All cables from the control cabinet of a tracking turntable plug in at one place on its base. Design the plate that carries the sockets.

1. It covers a window of 510 x 60 mm in a steel rail. The middle of the window is the datum.
2. The rail has ten M5 threads: at 0, ±134 and ±268 mm along, each 42 mm above and below the middle.
3. A foam gasket lies between rail and plate and needs at least 15 mm of cover all round the window.
4. Eight sockets screw into the plate: six with M16 x 1.5 and two with M20 x 1.5, thread length 10 mm. The hexagons are 22 and 26 mm across flats. Fingers must reach round each plug.
5. A shelf of 130 mm width, with a circuit board on it, is welded to the back, its middle at -185 mm. Keep sockets clear of it.
6. Loads are hand forces on the plugs. Outdoor air, dust and dew.

Twelve are needed a year.

Eight threaded sockets and a welded shelf call for a plate rather than thin sheet. I choose 6 mm of 6061 aluminium: at 1.5 mm pitch it gives each socket four turns of thread, and no nuts are needed behind the panel.

The outline is 560 x 104 mm. It overlaps the window by 25 mm at the ends and 22 mm above and below, so the gasket has its cover and the middles of the screw holes keep at least 10 mm to the edge.

The sockets stand in one row at 45 mm pitch, from -80 to 235 mm. Two neighbouring 26 mm hexagons are then about 15 mm apart even corner to corner, which leaves room for fingers. The first socket's middle is 40 mm from the shelf's edge.

The outline is cut by laser. The socket threads are then drilled and tapped in a jig, since they need a true bore. Black paint protects the face.

CAD program (CadQuery, mm):

```python
"""Connector panel, drawn at its place on the base.

The middle of the window lies at x = 0, z = 182; z points up. The plate's back is on y = 367, and its face, on y = 373, looks along +Y.
"""

import cadquery as cq

CLEARANCE = {3: 3.4, 4: 4.5, 5: 5.5, 6: 6.6, 8: 9, 10: 11, 12: 13.5, 16: 17.5}  # ISO 273 medium

BEAM_L = 730
GASKET_T = 2
PANEL_L = 560
PANEL_H = 104
PANEL_T = 6
PANEL_Z = 182
PANEL_BACK = BEAM_L / 2 + GASKET_T
PANEL_Y = PANEL_BACK + PANEL_T
PANEL_SCREW_M = 5
PANEL_SOCKETS = {  # panel threads, of pitch 1.5
    "Brake socket": 16,
    "Tube socket": 16,
    "Azimuth motor socket": 20,
    "Elevation motor socket": 20,
    "Elevation encoder socket": 16,
    "Azimuth encoder socket": 16,
    "User socket": 16,
    "Azimuth brake socket": 16,
}
SOCKET_X = -80
SOCKET_PITCH = 45

panel = (
    cq.Workplane("XZ", origin=(0, PANEL_Y, PANEL_Z))
    .rect(PANEL_L, PANEL_H)
    .extrude(PANEL_T)
    .edges("|Y")
    .fillet(6)
)

panel = (
    panel.rarray(134, 2 * 42, 5, 2)
    .circle(CLEARANCE[PANEL_SCREW_M] / 2)
    .cutBlind(PANEL_T)
)

for k, thread in enumerate(PANEL_SOCKETS.values()):
    panel = (
        panel.pushPoints([(SOCKET_X + SOCKET_PITCH * k, 0)])
        .circle(thread / 2)
        .cutBlind(PANEL_T)
    )

result = panel
```
